Optics housing, dust-tight, 150 a year. Datum: middle of the underside, x toward the beams, z up, mm.

- Below: tilt plate 157 x 83. Three M4x14 screws at (-71.5, 0), (72, ±25), 6 deep in it, reachable with the lid shut. M3 screw tips may stand 0.5 proud at (60, 0), (-60, -25).
- Inside: carrier 126 x 73 on z = 7, optics up to z = 44; M3x10 screws at (55, ±28), (-55, 0), 5 deep.
- Front: disc 31 x 3, centre z = 27; 6 mm rods with M3 studs on a 30 square round it.
- Rear: leads 13 (soft, squeezed to 12 by its clamp) and 5 thick at (y, z) = (18, 26), (-21, 20), laid in from above. Clamps 25 and 19 wide, M3 screws 17 and 11 apart. Pull 20 N.
- Side +y: label, M2, 44 x 30 about (26, 24.5).
- Top: flush 2 mm lid, M2 at (-73, ±34), (73, ±32.5).

One block of 6061-T6, milled and clear-anodised, gives a stiff box with every seat cut from the same zero.

The outline follows the tilt plate and is 49 mm high. The chamber is 129 x 75 mm with 8.5 mm corners, so a 16 mm cutter reaches the floor. That floor is 7 mm thick and takes the carrier screws.

The end walls are 14 mm. They hold the three 7.5 mm wells outside the chamber, so the M4 screws can be reached without letting dust in. The side walls are only 4 mm, enough for the label's M2 threads.

In front, a 26 mm light bore leaves the disc a ledge 2.5 mm wide. Four 6.1 mm sockets, 5 mm deep with M3 below, take the rods.

The rear slots are open at the top, with half-round beds for the leads. The clamp threads are drilled from underneath and tapped over the last 8 mm. The lid's step leaves a rim 0.8 mm thick.

The model, in CadQuery:

```python
"""Housing, from the middle of its underside. BEAM_Z and the z of the entries count from the base plate's underside, HEAD_Z lower."""

import cadquery as cq

BREAK = 0.3
BOND = 0.05  # glue line round the disc
CLEAR = {2: 2.4, 3: 3.4, 4: 4.5, 6: 6.6}
COUNTERBORE = {3: 6, 4: 7.5}
TAPPED = {2: 6, 3: 8, 4: 10}  # depth of blind tapped holes
BEAM_Z = 46
BASE_T = 9
GAP, TILT_T = 3, 7
TILT_Z = BASE_T + GAP
STOP = (60, 0)
TIP_ROOM = 1
POST = (-60, -25)
HEAD_L, HEAD_W, HEAD_H, HEAD_R = 157, 83, 49, 10
HEAD_Z = TILT_Z + TILT_T
RIM = 0.8
LID_T = 2
LEDGE = HEAD_H - LID_T
ROOM_L, ROOM_W, ROOM_R, FLOOR = 129, 75, 8.5, 7
END_WALL = (HEAD_L - ROOM_L) / 2
LID_SCREWS = [(-73, -34), (-73, 34), (73, 32.5), (73, -32.5)]
WELLS, WELL_D = [(-71.5, 0), (72, 25), (72, -25)], COUNTERBORE[4]
WELL_FLOOR = 8
DISC_D = 31
DISC_T = 3
LIGHT_BORE = 26
CAGE, CAGE_D = 30, 6.1  # 30 mm optical cage system, 6 mm rods with M3 studs
CAGE_DEEP, CAGE_THREAD = 5, 6
TYPE_X = 26
TYPE_HOLES = (44, 30)
CABLE_D, BOOT_WALL, SQUEEZE = 9, 2, 0.25
ARMOUR_END = 5
CABLE_ENTRY = (18, 45, 25, CABLE_D + 2 * BOOT_WALL * (1 - SQUEEZE))  # y, z, width of the clamp, bore
FIBRE_ENTRY = (-21, 39, 19, ARMOUR_END)
CLAMP_INSET = 4
CARRIER_SCREWS = [(55, -28), (55, 28), (-55, 0)]


def rounded_block(length, width, height, radius, z=0):
    return (
        cq.Workplane("XY", origin=(0, 0, z))
        .box(length, width, height, centered=(True, True, False))
        .edges("|Z")
        .fillet(radius)
    )


bottom = cq.Workplane("XY")
floor = cq.Workplane("XY", origin=(0, 0, FLOOR))
ledge = cq.Workplane("XY", origin=(0, 0, LEDGE))
front = cq.Workplane("YZ", origin=(HEAD_L / 2, 0, BEAM_Z - HEAD_Z))
side = cq.Workplane("XZ", origin=(TYPE_X, HEAD_W / 2, HEAD_H / 2))

housing = (
    rounded_block(HEAD_L, HEAD_W, HEAD_H, HEAD_R)
    .faces("|Z")
    .edges()
    .chamfer(BREAK)
    .cut(rounded_block(HEAD_L - 2 * RIM, HEAD_W - 2 * RIM, LID_T, HEAD_R - RIM, LEDGE))
    .cut(rounded_block(ROOM_L, ROOM_W, HEAD_H, ROOM_R, FLOOR))
)
housing = (
    housing.copyWorkplane(ledge)
    .pushPoints(WELLS)
    .cboreHole(CLEAR[4], WELL_D, LEDGE - WELL_FLOOR)
    .copyWorkplane(ledge)
    .pushPoints(LID_SCREWS)
    .hole(2, TAPPED[2])
    .copyWorkplane(floor)
    .pushPoints(CARRIER_SCREWS)
    .hole(3)
    .copyWorkplane(bottom)  # over the tips of the shoulder screws
    .pushPoints([STOP, POST])
    .circle(CLEAR[4] / 2)
    .cutBlind(TIP_ROOM)
    .copyWorkplane(front)
    .cboreHole(LIGHT_BORE, DISC_D + 2 * BOND, DISC_T, END_WALL)
    .copyWorkplane(front)
    .rarray(CAGE, CAGE, 2, 2)
    .cboreHole(3, CAGE_D, CAGE_DEEP, CAGE_DEEP + CAGE_THREAD)
    .copyWorkplane(side)
    .rarray(*TYPE_HOLES, 2, 2)
    .circle(2 / 2)
    .cutBlind((HEAD_W - ROOM_W) / 2)
)
for y, z, width, grip in (CABLE_ENTRY, FIBRE_ENTRY):
    mouth = cq.Workplane("YZ", origin=(-HEAD_L / 2, y, z - HEAD_Z))
    clamp = cq.Workplane("YX", origin=((END_WALL - HEAD_L) / 2, y, 0))
    housing = (
        housing.copyWorkplane(mouth)
        .rect(width, HEAD_H, centered=(True, False))
        .cutBlind(END_WALL + ROOM_R)
        .copyWorkplane(mouth)
        .circle(grip / 2)
        .cutBlind(END_WALL + ROOM_R)
        .copyWorkplane(clamp)
        .rarray(width - 2 * CLAMP_INSET, 1, 2, 1)
        .cboreHole(3, CLEAR[3], z - HEAD_Z - TAPPED[3])
    )

result = housing
```
